A steering damper on the delivery trolley needs its fixed end anchored to the frame's spine. Design that anchor.

The damper's ball eye hangs on a vertical M10 bolt, between 28 mm washers. Put the datum on the bolt's axis, at the upper face of the upper washer, z up. The spine's side is a vertical steel face 47 mm inboard, running fore and aft. It is flat from z = 30 to z = 50, and can be welded to. The bolt goes in from above, so its 16 mm head needs access.

The damper pulls and pushes fore and aft with up to 410 N, 11 mm below the datum. Any give here is felt at the handlebar. The place is open to road spray. 300 a year.

The load sits 47 mm out from the spine and well below its flat, so the anchor is bent and twisted at once. An angle from one plate handles both: a foot over the eye, and an upright against the spine. It is laser-cut from 8 mm S355 and bent once, with a 12 mm inner radius.

The twist in the upright is 410 N × 43 mm = 17.6 N m. On a 36 x 8 section that is about 27 MPa. Strength would allow less, but a plate of half the thickness would twist about eight times as far, and the rider would feel it.

The 36 mm width gives the 28 mm washer 4 mm of plate all round. The outer corners are rounded to 12 mm. The upright ends at z = 44. That laps 14 mm of the spine's flat and leaves 6 mm above for a fillet weld. The hole is drilled to 10.2 mm, so the bolt has little play.

The model, in CadQuery:

```python
"""Damper bracket."""

import cadquery as cq

SPINE = (50, 30)
STOP_T = 8
STOP_BEND = 12
EYE_HOLE = 10.2
DAMPER_EYE = (72, 0)
ANCHOR_W = 36
ANCHOR_H = 44

t, x = STOP_T, SPINE[0] / 2 + STOP_T / 2 - DAMPER_EYE[0]
outer, inner = x - t / 2, x + t / 2

bracket = (
    cq.Workplane("XZ")
    .moveTo(outer, ANCHOR_H)
    .lineTo(outer, t + STOP_BEND)
    .tangentArcPoint((inner + STOP_BEND, 0), relative=False)
    .lineTo(ANCHOR_W / 2, 0)
    .lineTo(ANCHOR_W / 2, t)
    .lineTo(inner + STOP_BEND, t)
    .tangentArcPoint((inner, t + STOP_BEND), relative=False)
    .lineTo(inner, ANCHOR_H)
    .close()
    .extrude(ANCHOR_W / 2, both=True)
    .faces(">X")
    .edges("|Z")
    .fillet(12)
    .faces("<Z")
    .workplane(origin=(0, 0, 0))
    .hole(EYE_HOLE)
)

result = bracket
```
